- Turns a shaft's swing of 9.7 degrees each way into the slide of a clutch sleeve, about 6.4 mm.
- Datum: the shaft's axis and the underside of the lid boss above.
- Shaft: 12 mm, ending 12.2 mm below the boss, with a 4 mm cross hole 6.2 mm below it, parallel to the sleeve's axis in mid-swing.
- Sleeve: its axis is horizontal, 19 mm to the side and 34.2 mm below the boss. It is 38 mm across, with a groove 8.3 mm wide and 26 mm across its floor.
- An 8 mm hardened dowel, 20 mm long, runs in the groove.
- Torque: 15 N m by hand.
- Works in oil mist; one per machine, 200 a year.

Space is tight: only 15.2 mm lies between the boss and the top of the turning sleeve. The crank is 12 mm thick, with 0.2 mm above it and 3 mm below.

The arm is 19 mm long, so the dowel stands over the sleeve's axis in mid-swing and gives 2 x 19 x sin 9.7 = 6.4 mm of stroke. The dowel is pressed into a 7.97 mm hole right through the crank. It hangs out 8 mm and enters the groove by 5 mm, 1 mm short of the floor.

The dowel pushes with at most 15 / 0.019 = 790 N, so 4 mm of wall round it and 5 mm round the shaft are enough. A 4 mm cross hole takes the pin that fixes the crank to the shaft.

The outline is two rounds joined by tangents, milled from C45. In the oil it needs no plating.

CAD program (FreeCAD, mm):

```python
"""Crank. z = 0 is its underside, 12.2 below the lid boss, on the shaft's axis; z points up to the boss and x along the arm."""

import math
import FreeCAD as App
import Part
from FreeCAD import Vector

CLUTCH_SHAFT_D = 12
CROSS_PIN = 4
CRANK_L, CRANK_T, CRANK_HUB_D, CRANK_END_D, CRANK_PIN = 19, 12, 22, 16, (8, 20)
CRANK_PIN_SEAT = CRANK_PIN[0] - 0.03


def polar(r, angle, centre=(0, 0)):
    return Vector(centre[0] + r * math.cos(math.radians(angle)), centre[1] + r * math.sin(math.radians(angle)), 0)


def link_plan(length, first_d, second_d):
    """Two round ends joined by tangents."""
    angle = math.degrees(math.acos((first_d - second_d) / 2 / length))
    a = polar(first_d / 2, -angle)
    b = polar(second_d / 2, -angle, (length, 0))
    c = polar(second_d / 2, angle, (length, 0))
    d = polar(first_d / 2, angle)
    return Part.Face(Part.Wire([
        Part.LineSegment(a, b).toShape(),
        Part.Arc(b, Vector(length + second_d / 2, 0, 0), c).toShape(),
        Part.LineSegment(c, d).toShape(),
        Part.Arc(d, Vector(-first_d / 2, 0, 0), a).toShape(),
    ]))


crank = link_plan(CRANK_L, CRANK_HUB_D, CRANK_END_D).extrude(Vector(0, 0, CRANK_T))
crank = crank.cut(Part.makeCylinder(CLUTCH_SHAFT_D / 2, CRANK_T + 2, Vector(0, 0, -1)))
crank = crank.cut(Part.makeCylinder(CRANK_PIN_SEAT / 2, CRANK_T + 2, Vector(CRANK_L, 0, -1)))
crank = crank.cut(Part.makeCylinder(CROSS_PIN / 2, CRANK_HUB_D + 2, Vector(0, -CRANK_HUB_D / 2 - 1, CRANK_T / 2), Vector(0, 1, 0)))

result = crank
Part.show(result)
```
